- Forms one half of a ukulele body's wall, from the centre line at the tail to the centre line at the neck.
- Outer face, seen in plan from the tail and mirrored to the left, by corners (x, y, radius): (31, 0, 96), (136, 22, 92), (122, 144, 150), (78, 212, 65), (96, 261, 107), (107, 337, 63), (32, 349, 88).
- Body depth: 75 mm at the tail, 65 mm at the neck, including a 2 mm plate on each face.
- An edge strip 1.5 mm thick and 5 mm high, measured from each plate's outer face, is let in flush.
- Inside are glued lining strips 10 mm high along both edges, and a block at each end.
- Two 8 mm dowels cross the neck seam, 12 and 36 mm below the top's face.
- Strings push the neck at the body with 270 N, shared with the other half.
- 3,000 a year, 40 to 60 % humidity.

A wall that follows these curves is best bent from a flat strip, about 515 mm long. Plywood 2 mm thick is steady in changing humidity and bends hot over a form: at the tightest arc, 63 mm, the outer fibres stretch by about 1 / 62 = 1.6 %.

The strip's lower edge slopes, so the wall fits between the plates and falls from about 71 mm high at the tail to 61 mm at the neck.

The ledges for the edge strips take 1.5 of the 2 mm. The remaining 0.5 mm would break on a loose side, so they are routed only after the body is closed, when the lining backs them.

At the neck seam each half has two half-round cut-outs, which together make 9 mm holes. The 8 mm dowels pass with 0.5 mm all round, so the seam never decides where the neck sits.

CAD program (CadQuery, mm):

```python
"""Bass side. hand: 1 for the treble side, -1 for the bass side. It reaches from plate to plate, flush with linings and blocks."""

from math import copysign
import cadquery as cq

BODY_L = 349
DEPTH_NECK, DEPTH_TAIL = 65, 75  # the back is a flat slope without an arch
OUTLINE = [(31, 0, 96), (136, 22, 92), (122, 144, 150), (78, 212, 65), (96, 261, 107), (107, 337, 63), (32, BODY_L, 88)]
PLATE_T, SIDE_T = 2, 2
BINDING_T = 1.5
BINDING_H = 5
DOWEL_DEPTHS = (12, 36)
SEAM_HOLE_D = 9
BACK_SHIFT = 0.15  # centres the leaning back on the sides
ON_TOP = cq.Plane.XY()
ON_BACK = cq.Plane(
    origin=(0, BACK_SHIFT, -DEPTH_TAIL),
    xDir=(1, 0, 0),
    normal=(0, DEPTH_NECK - DEPTH_TAIL, BODY_L),  # into the body
)


def rim(plane, inset):
    """The right half of the body's outline, so far inside it, from the tail to the neck and closed along the middle."""
    corners = [cq.Vector(0, 0, 0), *(cq.Vector(x, y, 0) for x, y, _ in OUTLINE), cq.Vector(0, BODY_L, 0)]
    inward = [cq.Vector(0, 0, 1).cross(b - a).normalized() for a, b in zip(corners, corners[1:])]
    line = cq.Workplane(plane).moveTo(0, inset)
    for corner, (_, _, r), m, n in zip(corners[1:], OUTLINE, inward, inward[1:]):
        bend = copysign(r, m.cross(n).z)  # negative at the waist
        centre = corner + (m + n) * (bend / (1 + m.dot(n)))
        start, middle, end = [centre + d * (inset - bend) for d in (m, (m + n).normalized(), n)]
        line = line.lineTo(start.x, start.y).threePointArc(middle, end)
    return line.lineTo(0, BODY_L - inset).close()


def band(plane, outer, inner, height):
    """The right half of what lies between two insets of the outline."""
    return rim(plane, outer).extrude(height).cut(rim(plane, inner).extrude(height))


hand = -1

side = band(cq.Plane.XY(origin=(0, 0, -PLATE_T)), 0, SIDE_T, -DEPTH_TAIL)
below_back = (
    cq.Workplane(ON_BACK)
    .workplane(offset=PLATE_T)
    .rect(3 * BODY_L, 3 * BODY_L)
    .extrude(-DEPTH_TAIL)
)
side = side.cut(below_back)

# the bindings' ledges; what they leave of the side is backed by the lining
for plate, height in ((ON_TOP, -BINDING_H), (ON_BACK, BINDING_H)):
    side = side.cut(band(plate, -SIDE_T, BINDING_T, height))

# the neck's dowels pass through the seam
dowel_holes = (
    cq.Workplane("XZ", origin=(0, BODY_L, 0))
    .pushPoints([(0, -deep) for deep in DOWEL_DEPTHS])
    .circle(SEAM_HOLE_D / 2)
    .extrude(SIDE_T)
)
side = side.cut(dowel_holes)

if hand < 0:
    side = side.mirror("YZ")

result = side
```
